A hinged lid over the socket in which the operator turns the earthing switch. He must read the legend under it with the lid shut, and be able to padlock it.

Datum: the upright hinge axis, at the level of the socket plate's lower edge. The plate is 73 high, reaches 92 to the left, and its face lies 4.5 behind the axis. Its two hinge knuckles fill heights 0 to 14 and 59 to 73. From each a 3 mm steel pin sticks out 10 towards the middle.

A fixed steel lug, 5 thick and 40 high, stands 45 to the left at height 37. It ends 15.5 in front of the axis. Its 8.5 hole, 8 in front of the axis, takes an 8 mm shackle from side to side.

The lid swings past 90° by hand. Indoors, -25 to +40 °C. 800 a year.

The legend has to be read through the lid, so it is clear polycarbonate, which also takes knocks in the cold. Injection moulding forms box and hinge in one piece.

The lid is a shallow box, 73 high and 8.5 deep, with 2 mm face and walls and 1° of draft. Its 44.4 long knuckle leaves 0.3 mm to the plate's knuckle at each end. The eyes, 11 deep, taper from 3.4 to about 3.2, so the lid turns freely on the 3 mm pins. Between them the knuckle is cored out, which avoids a thick lump that would sink.

The lug passes through a slot of 15 x 46. As the lid swings, the lug lies between 42.5 and 50 from the axis; the slot's edges run at 39.5 and 54.5.

The face stands 4 mm in front of the axis. With an 8 mm shackle in the lug, the lid can lift there by only 0.25 mm.

The model, in build123d:

```python
"""Earth guard. The hinge axis stands at x = 235, y = -102.5, and the socket plate's lower edge lies at z = 1285; the front looks toward -y."""

from build123d import *

CUT = Mode.SUBTRACT
DRAFT, BLEND, ROOT_BLEND = 1, 0.5, 0.4  # of mouldings
FRONT_Y = -95
PLATE_FACE_Y = FRONT_Y - 3
HINGE_X, HINGE_Y, KNUCKLE_R, KNUCKLE_L, KNUCKLE_PLAY = 235, -102.5, 4, 14, 0.3
PIN_EYE = 3.4
PIN_EYE_L = 11
GUARD_WALL = 2
UPPER_GUARD = (143, 1285, 1358)
UPPER_LUG = (190, 1322)
LUG_SIZE = (5, 40)


def across(axis, start, end):
    """The plane from which a sketch is extruded over start to end: it shows (y, z), (x, z) or (x, y)."""
    return {"x": Plane.YZ.offset(start), "y": Plane.XZ.offset(-end), "z": Plane.XY.offset(start)}[axis]


def prism(sketch, axis, start, end, mode=Mode.ADD):
    plane = across(axis, start, end)
    extrude(plane * sketch, amount=end - start, dir=plane.z_dir, mode=mode)


def wedge(sketch, axis, root, tip, draft=DRAFT, blend=0, corner=0):
    """A prism that narrows from root to tip, with a radius on its corners and a blend round its tip."""
    face = sketch.face()
    solid = Solid.extrude_taper(face if face.normal_at().Z > 0 else -face, (0, 0, abs(tip - root)), draft)
    if corner:
        solid = solid.fillet(corner, solid.edges().group_by(Axis.Z, tol_digits=1)[1])
    if blend:
        solid = solid.fillet(blend, solid.edges().group_by(Axis.Z)[-1])
    return across(axis, root, root) * (solid if (tip > root) != (axis == "y") else solid.mirror(Plane.XY))


def drafted(sketch, axis, root, tip, mode=Mode.ADD, draft=DRAFT, blend=0, corner=0):
    add(wedge(sketch, axis, root, tip, draft, blend, corner), mode=mode)


def block(xs, ys, zs, mode=Mode.ADD):
    with Locations((min(xs), min(ys), min(zs))):
        Box(*(abs(b - a) for a, b in (xs, ys, zs)), align=Align.MIN, mode=mode)


def discs(d, places):
    with BuildSketch() as sketch:
        with Locations(*places):
            Circle(d / 2)
    return sketch.sketch


def panes(size, radius, places):
    with BuildSketch() as sketch:
        with Locations(*places):
            RectangleRounded(*size, radius)
    return sketch.sketch


def pane(us, vs, radius):
    return panes((us[1] - us[0], vs[1] - vs[0]), radius, [(sum(us) / 2, sum(vs) / 2)])


def guard_room(guard):
    """The hollow of a guard, open to the rear and toward its hinge."""
    x0, z0, z1 = guard
    return wedge(pane((x0 + GUARD_WALL, HINGE_X - KNUCKLE_R + 0.5), (z0 + GUARD_WALL, z1 - GUARD_WALL), 0.7), "y", PLATE_FACE_Y, HINGE_Y - KNUCKLE_R + GUARD_WALL, blend=BLEND)


def guard_knuckle(guard):
    return guard[1] + KNUCKLE_L + KNUCKLE_PLAY, guard[2] - KNUCKLE_L - KNUCKLE_PLAY


guard = UPPER_GUARD
lug = UPPER_LUG

x0, z0, z1 = guard
x1, face = HINGE_X - KNUCKLE_R - 0.5, HINGE_Y - KNUCKLE_R
low, high = knuckle = guard_knuckle(guard)
with BuildPart() as lid:
    drafted(pane((x0, x1), (z0, z1), 0.8), "y", PLATE_FACE_Y, face)
    add(guard_room(guard), mode=CUT)
    block((x1 - 1, HINGE_X), (face, face + GUARD_WALL), knuckle)
    block((HINGE_X - KNUCKLE_R, HINGE_X), (face, HINGE_Y), knuckle)
    prism(discs(2 * KNUCKLE_R, [(HINGE_X, HINGE_Y)]), "z", *knuckle)
    fillet(lid.edges().sort_by_distance((HINGE_X - KNUCKLE_R, face + GUARD_WALL, (low + high) / 2))[0], ROOT_BLEND)
    drafted(pane((HINGE_X - KNUCKLE_R + 0.6 * GUARD_WALL, HINGE_X + KNUCKLE_R - GUARD_WALL), (low + PIN_EYE_L + 1.5, high - PIN_EYE_L - 1.5), 1), "y", PLATE_FACE_Y, face + GUARD_WALL, CUT, blend=BLEND)
    for mouth, floor in ((low, low + PIN_EYE_L), (high, high - PIN_EYE_L)):
        drafted(discs(PIN_EYE, [(HINGE_X, HINGE_Y)]), "z", mouth, floor, CUT, 0.6)
    prism(panes((LUG_SIZE[0] + 10, LUG_SIZE[1] + 6), 2, [(lug[0] - 2, lug[1])]), "y", face, face + GUARD_WALL, CUT)

result = lid.part
```
